- Connects one end of a linear actuator to a pair of steel plates in a lifting table. Both ends of the actuator use the same pin.
- The actuator's eye is 25.4 mm wide with a 10.1 mm bore.
- The plates are 6 mm thick, stand 26 mm apart and have 10.2 mm holes.
- The actuator pushes with up to 7,300 N while the joint swings slowly.
- The pin goes in from one side, cannot work out, and is removable with hand tools when the actuator is replaced.
- 3,000 a year; damp air and hair.

Shear is modest, 3,650 N on 77 mm², or 47 MPa. Bending decides the material. With the plates' middles 32 mm apart and the push spread over the eye, the moment is 7,300 x (32/4 − 25.4/8) = 35 N·m. On a 9.9 mm pin that is about 370 MPa, which would bend mild steel. I use 42CrMo4, turned from quenched and tempered bar and zinc plated.

The 9.9 mm diameter leaves 0.2 mm of play in the eye. A head 15 mm in diameter and 3 mm thick stops the pin on one side.

On the other side a groove, 8 mm in diameter and 1.05 mm wide, takes a standard 1 mm clip. It starts 38.5 mm from the head, 0.5 mm beyond the 38 mm over the plates, so it lies outside the bent length. The pin is 42.5 mm long, with a 0.5 mm chamfer to lead it in.

The part in FreeCAD (millimetres):

```python
"""Actuator pin."""

import FreeCAD as App
import Part
from FreeCAD import Vector

PIN_D = 9.9
PIN_HEAD = (15, 3)
PIN_L = 42.5
PIN_GROOVE = (8, 1.05, 38.5)


def ring(outside, inside, length):
    return Part.makeCylinder(outside / 2, length).cut(Part.makeCylinder(inside / 2, length))


d, width, at = PIN_GROOVE
head = Part.makeCylinder(PIN_HEAD[0] / 2, PIN_HEAD[1], Vector(0, 0, -PIN_HEAD[1]))

pin = Part.makeCylinder(PIN_D / 2, PIN_L)
top_edges = [e for e in pin.Edges if e.CenterOfMass.z > PIN_L - 0.01]
pin = pin.makeChamfer(0.5, top_edges)

groove = ring(PIN_HEAD[0], d, width)
groove.translate(Vector(0, 0, at))

result = pin.fuse(head).cut(groove).removeSplitter()
Part.show(result)
```
